8,000 a year are needed of the housing in which a lens's iris blades pivot. It sits in a 30 mm bore, clamped between faces at z 13.9 and 21.7 (z forward from the camera flange), and a 1.5 mm dowel at 90° and z 20.8, reaching in to a radius of 12.5 mm, must fix its angle. Ten blades, 0.05 mm thick, lie over one another, reach out to a radius of 13.05 mm when open and 13.12 mm when closed, and need 0.7 mm of height; each turns on a 1 mm pin, 1.2 mm long, 10.65 mm from the axis, at 17.5° and every 36° on. Ahead of them a drive ring, 27.94 mm across, turns at z 15.9 to 19.1 under a 0.6 mm wire ring 28.5 mm across. The ring's 2.2 mm radial pin, at z 17.5, swings from 137.5° to 222.5°. The light needs 16.5 mm.

The part is a cup, turned from 6061 with all its bores in one set-up, drilled and slotted, then black anodised because it faces the light.

The floor is 1.3 mm thick, just more than the pins' length, with ten 1.1 mm holes and a 17 mm opening. A 26.6 mm pocket, 0.7 mm deep, clears the blades by 0.18 mm a side when they are closed, and by 0.25 mm when open. Its step out to 28 mm forms the drive ring's seat. The seat's edge stays sharp, because the land is only 0.7 mm wide.

The wire ring snaps into a groove 0.7 mm wide at z 19.15, also sharp-edged so that it holds. A window through one side gives the pin its 85° plus 4° at each end.

A 1.6 mm notch, open to the front, slides over the dowel, so the finished iris can be pushed in from behind.

The part in CadQuery (millimetres):

```python
"""Iris base."""

import cadquery as cq
from math import asin, cos, radians

EDGE = 0.2  # edge break
SLIP = 0.04
GRIP_D = 44.5
APERTURE = 16.5
BLADES = 10
BLADE_W = 4.8
BLADE_ARC = 138
BLADE_R = (APERTURE + BLADE_W) / 2  # circle of the pivots
RIVET_HOLE = 1.1
BASE_D, BASE, BASE_BORE, FLOOR_Z, POCKET_D = 30, (13.9, 21.7), 17, 15.2, 26.6
DOWEL_D = 1.5
DOWEL_ANGLE = 90
DRIVE_D = 28
DRIVE = (15.9, 19.1)
WIRE_GROOVE_D = 28.5
WIRE_GROOVE = (19.15, 19.85)
BASE_NOTCH = (DOWEL_ANGLE, DOWEL_D + 0.1, WIRE_GROOVE[1])  # angle, width, z of its floor
PIN_D = 2.2
PIN_Z = sum(DRIVE) / 2
IRIS_TURN, WINDOW_SPARE = 85, 4  # degrees: the pin's swing, and its spare at each end of the window
PIN_ANGLE = 180 - IRIS_TURN / 2
PIVOT_ANGLE = PIN_ANGLE + 180 / BLADES - BLADE_ARC  # of the first pivot


def window(bore, gap, stroke=0):
    """The cut across a wall that the iris pin swings in: x of its floor, and its two z."""
    floor = bore / 2 * cos(radians(IRIS_TURN / 2 + WINDOW_SPARE) + asin(PIN_D / bore))
    return -floor, PIN_Z - PIN_D / 2 - gap, PIN_Z + PIN_D / 2 + gap + stroke


BASE_WINDOW = window(DRIVE_D, 0.3)


def cut_window(body, floor, z0, z1):
    tool = cq.Workplane("XY", origin=(floor - GRIP_D, 0, z0)).box(
        GRIP_D, GRIP_D, z1 - z0, centered=(False, True, False)
    )
    return body.cut(tool)


def cut_notch(body, angle, w, floor):
    """A radial notch, open to the front."""
    tool = (
        cq.Workplane("XY", origin=(0, 0, floor))
        .box(GRIP_D, w, GRIP_D, centered=(False, True, False))
        .rotate((0, 0, 0), (0, 0, 1), angle)
    )
    return body.cut(tool)


rear, front = BASE
outer_r = (BASE_D - SLIP) / 2
bore_r, pocket_r, drive_r, groove_r = BASE_BORE / 2, POCKET_D / 2, DRIVE_D / 2, WIRE_GROOVE_D / 2

# the drive ring's seat and the snap ring's groove stay sharp
half_section = [
    (bore_r + EDGE, rear),
    (outer_r - EDGE, rear),
    (outer_r, rear + EDGE),
    (outer_r, front - EDGE),
    (outer_r - EDGE, front),
    (drive_r + EDGE, front),
    (drive_r, front - EDGE),
    (drive_r, WIRE_GROOVE[1]),
    (groove_r, WIRE_GROOVE[1]),
    (groove_r, WIRE_GROOVE[0]),
    (drive_r, WIRE_GROOVE[0]),
    (drive_r, DRIVE[0]),
    (pocket_r, DRIVE[0]),
    (pocket_r, FLOOR_Z),
    (bore_r + EDGE, FLOOR_Z),
    (bore_r, FLOOR_Z - EDGE),
    (bore_r, rear + EDGE),
]
base = cq.Workplane("XZ").polyline(half_section).close().revolve(360, (0, 0, 0), (0, 1, 0))

rivet_holes = (
    cq.Workplane("XY", origin=(0, 0, rear))
    .polarArray(BLADE_R, PIVOT_ANGLE, 360, BLADES)
    .circle(RIVET_HOLE / 2)
    .extrude(FLOOR_Z - rear)
)
base = base.cut(rivet_holes)
base = cut_window(base, *BASE_WINDOW)
base = cut_notch(base, *BASE_NOTCH)

result = base
```
